Lower bearing for a micro servo's output shaft, one per servo, 30,000 a year. All heights are from the top of its seat.

The seat is a reamed 2.98 mm hole, 1.2 mm deep, in a plastic boss 5 mm across; the bearing goes in from above. A sensor lies right under the hole. The shaft's ground stem is 1.20 mm across and passes through. It swings 60° each way with 22 N sideways, and may lean a little, since its other bearing is 7 mm higher in another moulding.

A loose gear with a 2.2 mm hub turns on the same stem. Its underside must be carried at 1.2, with any downward push on the shaft. A neighbouring wheel passes between heights 0.5 and 1.0, and its teeth come within 0.95 mm of the stem's axis. Grease is present.

The passing wheel shapes this part. To carry the gear at 1.2 mm, the bush needs a neck that rises beside the teeth. At 1.7 mm across, the neck clears them by 0.1 mm and still has a 0.24 mm wall round the 1.21 mm bore.

I turn it from phosphor bronze, with seat, flange and bore cut in one holding. The body is 3.00 mm, pressed by 0.02, and 1.15 mm long, so it stays off the sensor. A 3.6 x 0.3 mm flange takes the downward push into the boss and stays 0.2 mm under the wheel.

The bore is opened to 1.5 mm over its lowest 0.8 mm. That leaves a land of about 1.4 mm, short enough for the shaft to lean without binding at both ends. The pressure there is 22 / (1.2 x 1.4) = 13 MPa, moderate for greased bronze at this slow swing. A lead-in at the top guides the stem.

CAD program (FreeCAD, mm):

```python
"""Floor bush. Lower bearing of the output; its neck rises past the neighbouring wheel (2) and carries the loose gear (3).

The bush stands on z = 0, which lies 1.15 below the top of its seat. GEAR_Z and FLOOR_BOSS_Z are heights in the servo's case, where the top of the seat is at 12.4.
"""

from math import radians, tan
import FreeCAD as App
import Part
from FreeCAD import Vector

GEAR_Z = {1: 12.2, 2: 12.9, 3: 13.6, 4: 14.45}  # underside of each wheel
RUN = 0.01
DRILL_POINT = 118
LEAD_IN = 0.1
WIDE_LEAD_IN = 0.2
PIN_A_D = 0.8
PIN_B_D = 1
STEM_D = 1.2
GEAR_BORE = {1: PIN_A_D + RUN, 2: PIN_B_D + RUN, 3: STEM_D + RUN, 4: PIN_B_D + RUN}
FLANGE_T = 0.3
FLOOR_BUSH_D, FLOOR_BUSH_L, FLOOR_FLANGE_D, NECK_D = 3, 1.15, 3.6, 1.7
FLOOR_BOSS_Z = 12.4
RELIEF_D, RELIEF_L = 1.5, 0.8  # keeps the floor bush's land short, so that the shaft may lean in it
NECK_L = GEAR_Z[3] - FLOOR_BOSS_Z - FLANGE_T


def drilled(x, z, d, depth, lead_in=LEAD_IN, point=DRILL_POINT):
    """A blind hole with its lead-in; it runs up from height z, or down if depth is negative."""
    r, deep = d / 2, abs(depth)
    start = Vector(x, 0, z)
    axis = Vector(0, 0, 1 if depth > 0 else -1)
    hole = Part.makeCylinder(r, deep, start, axis)
    mouth = Part.makeCone(r + lead_in, r, lead_in, start, axis)
    tip = Part.makeCone(r, 0, r * tan(radians(90 - point / 2)), Vector(x, 0, z + depth), axis)
    return hole.fuse(mouth).fuse(tip).removeSplitter()


def rims(part, z, d):
    """The circular edges of diameter d at height z."""
    return [e for e in part.Edges if isinstance(e.Curve, Part.Circle) and abs(e.Curve.Center.z - z) < 1e-3 and abs(2 * e.Curve.Radius - d) < 0.08]


height = FLOOR_BUSH_L + FLANGE_T + NECK_L
bush = Part.makeCylinder(FLOOR_BUSH_D / 2, FLOOR_BUSH_L)
bush = bush.makeChamfer(WIDE_LEAD_IN, rims(bush, 0, FLOOR_BUSH_D))
bush = bush.fuse(Part.makeCylinder(FLOOR_FLANGE_D / 2, FLANGE_T, Vector(0, 0, FLOOR_BUSH_L)))
bush = bush.fuse(Part.makeCylinder(NECK_D / 2, height)).removeSplitter()

bore_r = GEAR_BORE[3] / 2
bush = bush.cut(Part.makeCylinder(bore_r, height + 2, Vector(0, 0, -1)))
bush = bush.cut(Part.makeCone(bore_r, bore_r + LEAD_IN, LEAD_IN, Vector(0, 0, height - LEAD_IN)))
bush = bush.cut(drilled(0, 0, RELIEF_D, RELIEF_L))

result = bush.removeSplitter()
Part.show(result)
```
